The lower end of an upright gearbox worm needs closing. The same piece holds the worm's lower bearing in place against thrust.

Interfaces, from the housing's lower face:
- bore 62 mm; the taper roller bearing's outer ring (62 outside) starts 10 mm up, and its cage must not be touched;
- shims of about 0.5 mm go under the ring, chosen at assembly to set the play;
- four M8 threads on an 80 mm circle, in a round end face of 100 mm;
- a sheet floor lies 42 mm below.

The worm thrusts downward with up to 8.8 kN. Oil stands above, and must be drained here through a standard M12 x 1.5 magnetic plug, 10 mm long. 200 a year.

Thrust goes from the ring through this cap into four screws, 2.2 kN each, so it is a solid steel turning and not a pressed lid. C45 bar is turned from both sides and blackened.

A 62 mm spigot reaches 9.5 mm into the bore; the last 0.5 is the shim. Only its rim, from 55 to 62 mm, touches the shim; the 0.5 mm chamfers on its edges leave 56 to 61, at about 19 MPa under full thrust. Inside the rim it is hollowed 5.5 mm deep, which keeps the cage free.

That leaves a floor 14 mm thick in the middle, more than the plug's 10 mm of thread. The plug sits on the axis, at the bottom of the hollow, so the oil runs to it. The flange is 98 mm across, just inside the housing's end, and 10 thick. Anaerobic sealant between the two faces keeps the oil in. With its plug the cap takes well under half of the room above the floor.

The model, in CadQuery:

```python
"""Arm worm cap."""

import cadquery as cq

CLEARANCE = {3: 3.4, 4: 4.5, 5: 5.5, 6: 6.6, 8: 9, 10: 11, 12: 13.5}
SLIP = 0.04  # off a spigot or a journal in a bush
SHIM = 0.5  # DIN 988; each is chosen at assembly to set its bearings' play
EDGE = 0.5
B30206 = (30, 62, 17.25)

CAP_SPIGOT = 10
CAP_T = 10

worm_bearing = B30206
tower_r, tower_screw, tower_circle = 50, 8, 80

outer, spigot = worm_bearing[1], CAP_SPIGOT - SHIM

# Flange
cap = cq.Workplane("XY").circle(tower_r - 1).extrude(-CAP_T).edges("%CIRCLE").chamfer(EDGE)

# Spigot, recessed to z = 4
cap = (
    cap.faces(">Z").workplane(origin=(0, 0, 0))
    .circle((outer - SLIP) / 2).extrude(spigot)
    .faces(">Z").workplane(origin=(0, 0, spigot))
    .circle((outer - 7) / 2).cutBlind(4 - spigot)
    .faces(">Z").edges("%CIRCLE").chamfer(EDGE)
)

# Screw holes and centre hole
cap = (
    cap.faces("<Z").workplane(origin=(0, 0, -CAP_T))
    .polarArray(tower_circle / 2, 45, 360, 4).hole(CLEARANCE[tower_screw])
    .faces("<Z").workplane(origin=(0, 0, -CAP_T))
    .hole(12)
)

result = cap
```
